Mount the voltage regulator of a portable generator upright on the cabinet floor, where a hatch in the back wall gives access to it.

Datums are the floor, the regulator's vertical centreline, and the vertical plane of its mounting face, which looks toward the back wall. The regulator is a potted block of 0.3 kg, 28 mm thick and 108 mm wide. Its two lugs, 4 mm thick, take M6 screws from the back, 63 mm each side and 85 mm above the floor; the body hangs to 30 mm above the floor. It gives off some heat. The floor has M6 nuts 45 mm each side, 15 mm behind the mounting plane, with screws put in from above before the regulator is fitted.

In front of the plane, the engine's cradle rocks on rubber, 23 mm away at rest; keep at least 8 mm clear. One per set, 3,000 a year.

With only 0.3 kg to hold, stiffness and good threads decide this part, not strength. I fold one L from 3 mm S235, 150 mm wide, and powder-coat it. That thickness grips M6 clinch nuts, so nobody has to hold a nut on the cradle's side.

The foot points to the back wall, under the regulator, and so takes nothing from the cradle's room. Its two 6.6 mm holes meet the floor's nuts. The screws go in from above while that space is still open.

The upright is 97 mm high, 12 mm above the lug screws. A notch 100 mm wide, open at the top, leaves an arm at each side for a lug and exposes much of the potted back to the air. Its corners have an 8 mm radius. The clinch nuts stand 4 mm out in front, so the bracket reaches 7 mm forward. The screws' ends reach 1 mm further, and 15 mm stays free to the cradle.

CAD program (CadQuery, mm):

```python
"""Regulator bracket.

Placed as in the generator, z up and +Y toward the back wall: the floor is at
z = 170, the regulator's centreline at x = -90, the mounting plane at y = 198.
"""

import cadquery as cq

BASE_T = 3
BASE_TOP = 170
AVR_X, AVR_Y, AVR_Z, AVR_HOLES = -90, 195, 255, 126
CLEAR = {4: 4.5, 5: 5.5, 6: 6.6, 8: 9, 10: 11}  # clearance holes
CLINCH = {5: (6.4, 8.7, 2), 6: (8.7, 11, 4)}  # shank, body, height

y, z = AVR_Y + BASE_T / 2, BASE_TOP + BASE_T / 2

# Sheet bent with inside radius BASE_T
bracket = (
    cq.Workplane("YZ", origin=(AVR_X, 0, 0))
    .moveTo(y + 28, BASE_TOP)
    .lineTo(AVR_Y + 2 * BASE_T, BASE_TOP)
    .tangentArcPoint((-2 * BASE_T, 2 * BASE_T))
    .lineTo(AVR_Y, AVR_Z + 12)
    .lineTo(AVR_Y + BASE_T, AVR_Z + 12)
    .lineTo(AVR_Y + BASE_T, BASE_TOP + 2 * BASE_T)
    .tangentArcPoint((BASE_T, -BASE_T))
    .lineTo(y + 28, BASE_TOP + BASE_T)
    .close()
    .extrude(75, both=True)
)

window = (
    cq.Workplane("XY")
    .box(100, 2 * BASE_T, 80)
    .edges("|Y")
    .fillet(8)
    .translate((AVR_X, y, AVR_Z))
)

foot_holes = (
    cq.Workplane("XY", origin=(AVR_X, AVR_Y + 18, BASE_TOP))
    .rarray(2 * 45, 1, 2, 1)
    .circle(CLEAR[6] / 2)
    .extrude(BASE_T)
)

avr_holes = (
    cq.Workplane("XZ", origin=(AVR_X, AVR_Y + BASE_T, AVR_Z))
    .rarray(AVR_HOLES, 1, 2, 1)
    .circle(CLINCH[6][0] / 2)
    .extrude(BASE_T)
)

result = bracket.cut(window).cut(foot_holes).cut(avr_holes)
```
